This rod carries steering motion up to the flybar of a model helicopter, from a lever on the mast.

- It joins two balls whose centres are 76.6 mm apart.
- A bought plastic ball link goes on each end. From ball centre to mouth it measures 11.5 mm; its hole is 6.8 mm deep and takes an M2 thread.
- The length must be adjustable at set-up, so that both paddles lie level.
- Load: about 7 N, push and pull, at 1,600 rpm.
- It works outdoors, unprotected, and spins with the rotor.
- Two per helicopter, 2,000 a year.

The links decide most of this rod: their M2 holes call for 2 mm wire, threaded at both ends with a die. I choose stainless steel 304, which needs no coating that the threading would cut through.

Between the links' mouths there are 76.6 - 23 = 53.6 mm. A 66 mm rod therefore enters each link by 6.2 mm, 0.6 mm short of the bottom. That gives three diameters of grip and some room to shorten the link. Each thread is 10 mm long, so the links can also be screwed in or out without meeting plain wire.

Straight wire is stiff enough. Taken as pinned over 76.6 mm, it buckles at π² × 193,000 × 0.785 / 76.6² = 255 N, far above 7 N. The ends are chamfered by 0.2 mm to start the links.

The model, in OpenSCAD:

```openscad
// Paddle rod.

$fn = 96;

EDGE = 0.2;  // lead-in chamfers
ROD_D = 2;
length = 66;

module rod(d, length, edge = EDGE) {
    r = d / 2;
    rotate_extrude()
        polygon([
            [0, 0],
            [r - edge, 0],
            [r, edge],
            [r, length - edge],
            [r - edge, length],
            [0, length]
        ]);
}

rod(ROD_D, length);
```
